An underwater robot's nose hits obstacles, and the first hard part behind its rubber buffer is this one. It must pass 9 kN, spread over the buffer's 50 mm face, to three steel uprights without touching the sonar dome behind. Heights count from the sonar's mounting face. The dome ends at 77 mm. The uprights stand at 90, 210 and 330 degrees, 4 mm thick, each with a shoulder at 78 mm height between 26 and 30 mm radius, and a tab outside that which rises to 84 mm. They are of weldable stainless steel. The buffer is held by one central M4 x 8 screw, 3 mm of which stays in the rubber's washer. The water is foul, and 100 are needed a year.

A flat plate welded to the uprights does this job, so it is laser-cut from 6 mm 316 and tapped in the middle.

The disc is 50 mm across and backs the whole buffer. Three arms, 8 mm wide, reach to 29.9 mm radius. They lie on the shoulders and just clear the tabs, which centre the plate for welding. With the underside at 78 mm, the dome has a 1 mm gap; I estimate that the plate sinks 0.15 mm at most.

Each arm carries 3 kN about 3 mm beyond the disc's edge. That is 9,000 N mm on 8 x 6² / 6 = 48 mm³, or 188 MPa, just under the roughly 205 MPa yield of 316. Fillets of 2 mm ease the arm roots. The M4 thread goes right through, and the screw fills 5 of its 6 mm.

CAD program (build123d, mm):

```python
"""Guard shield. Carries the rubber buffer, and leads a blow past the dome into the uprights, sinking 0.15 mm at most. Its arms lie on the uprights' shoulders, centred by their tabs."""

import math
from dataclasses import dataclass
from build123d import *

SONAR_L = 77
SONAR_D = 50
SONAR_FLANGE_D = 68
GUARD_TAB = 4
GUARD_PLAY = 0.1
GUARD_GAP = 1
SHIELD_T = 6
SHIELD_ARM = 8
GUARD_ANGLES = (90, 210, 330)  # Y is up: no upright shades the sonar's view straight down
MINUS_Z = (0, 0, -1)
COARSE = {2: 0.4, 2.5: 0.45, 3: 0.5, 4: 0.7, 5: 0.8}
DRILL_POINT = 140


@dataclass(frozen=True)
class Bore:
    """A hole from its mouth along a way. With a pitch it is tapped to its depth, and drilled a little further if blind."""

    at: tuple
    way: tuple
    d: float
    depth: float
    pitch: float = 0
    through: bool = False
    flat: bool = False
    reamed: bool = False
    sink: float = 0
    counter: tuple = ()

    @property
    def drill_d(self):
        return round(self.d - self.pitch, 2)

    @property
    def drill_depth(self):
        return self.depth if self.through or not self.pitch else round(self.depth + 1.5 * self.pitch + 0.1, 1)

    def seat(self, grip=0):
        """The place of a screw whose head bears so far outside the mouth."""
        return Plane(Vector(self.at) - Vector(self.way) * grip, z_dir=-Vector(self.way)).location

    def outline(self):
        r, core = self.d / 2, self.drill_d / 2
        points = [(0, 0)]
        if self.counter:
            points += [(self.counter[0] / 2, 0), (self.counter[0] / 2, -self.counter[1]), (r, -self.counter[1])]
        elif self.sink:
            points += [(self.sink / 2, 0), (r, r - self.sink / 2)]
        else:
            points += [(r, 0)]
        points += [(r, -self.depth)]
        if self.through or self.reamed or (self.flat and not self.pitch):
            return points + [(0, -self.depth)]
        if self.pitch:
            points += [(core, -self.depth), (core, -self.drill_depth)]
        return points + [(0, -self.drill_depth - (0 if self.flat else core / math.tan(math.radians(DRILL_POINT / 2))))]


def tapped_through(at, way, d, wall, pitch=0):
    return Bore(at, way, d, wall, pitch or COARSE[d], through=True)


def turned(points):
    """The solid of a half section (radius, height) about Z."""
    with BuildPart() as part:
        with BuildSketch(Plane.XZ):
            Polygon(*points, align=None)
        revolve(axis=Axis.Z)
    return part.part


def drill(*groups):
    """Cuts the holes into the part that is being built."""
    add([hole.seat() * turned(hole.outline()) for group in groups for hole in group], mode=Mode.SUBTRACT)


def level(z):
    return Plane.XY.offset(z)


GUARD_R = SONAR_FLANGE_D / 2
SHIELD_Z = SONAR_L + GUARD_GAP
SHIELD_HOLE = [tapped_through((0, 0, SHIELD_Z + SHIELD_T), MINUS_Z, 4, SHIELD_T)]

with BuildPart() as shield:
    with BuildSketch(level(SHIELD_Z)) as plan:
        Circle(SONAR_D / 2)
        with Locations(*[Rot(0, 0, angle) for angle in GUARD_ANGLES]):
            Rectangle(GUARD_R - GUARD_TAB - GUARD_PLAY, SHIELD_ARM, align=(Align.MIN, Align.CENTER))
        fillet(plan.vertices().filter_by(lambda v: abs(v.Y) > 0.1 and math.hypot(v.X, v.Y) < SONAR_D / 2 + 0.1), 2)
    extrude(amount=SHIELD_T)
    drill(SHIELD_HOLE)

result = shield.part
```
